Hung on a canner's steam pipe, this body is the main part of a weight that must total 25 to 29 g, of which needle, knob and washer make up 5.7 g, and must rock in the steam without falling off. With the pipe's mouth as datum, the pipe has a 7.8 mm head down to 7.4 mm, a 5.5 mm neck below it and a hexagon 16 mm down, and the needle's 6.5 mm collar presses up against the body 3.3 mm above the mouth, with a 4 mm shank 8.5 mm long going on upward into a 16 mm knob, over a 0.5 mm washer, to engage 5 mm of thread. Two loose rings of 16.5 mm bore, 4 mm thick each, must rest on the body and lift off over the knob; the need is 100,000 a year in steam at 121 °C.

To rock without falling, the mass must hang below the mouth, so the body is a bell round the pipe. Stainless 303 has the density for it and turns well from 20 mm bar.

- **Socket:** 9 mm across and 18 mm deep, with 0.6 mm of play round the pipe's head. Its rim ends 14.7 mm below the mouth, 1.3 mm above the hexagon, so steam can get out.
- **Top:** a 3 mm web with a 4.2 mm hole leaves the needle 5 mm of thread in the knob.
- **Ring seat:** a 20 mm brim, 2 mm thick, carries the rings. The 16 mm hub above it is just as high as the two together.
- **Mass:** 2.74 cm³ × 7.9 g/cm³ = 21.6 g, which gives about 27 g in all. The 14 mm upper part keeps weight away from the top.

One end is turned and parted off, then the socket's end is faced and drilled.

The part in CadQuery (millimetres):

```python
"""Regulator body, upright; z = 0 is the socket's rim, 14.7 mm below the pipe's mouth."""

import cadquery as cq

BODY_D, BODY_H, HUB_D, HUB_H, BRIM_D, BRIM_H, BODY_CHAMFER = 14, 21, 16, 10, 20, 2, 0.3
SOCKET_D, SOCKET_H, BODY_HOLE = 9, 18, 4.2

body = (
    cq.Workplane("XY")
    .circle(BRIM_D / 2)
    .extrude(BRIM_H)
    .faces(">Z")
    .workplane()
    .circle(HUB_D / 2)
    .extrude(HUB_H - BRIM_H)
    .faces(">Z")
    .edges()
    .chamfer(BODY_CHAMFER)
    .faces(">Z")
    .workplane()
    .circle(BODY_D / 2)
    .extrude(BODY_H - HUB_H)
    .faces(">Z")
    .edges()
    .chamfer(BODY_CHAMFER)
    .faces("<Z")
    .workplane()
    .cboreHole(BODY_HOLE, SOCKET_D, SOCKET_H)
)

result = body
```
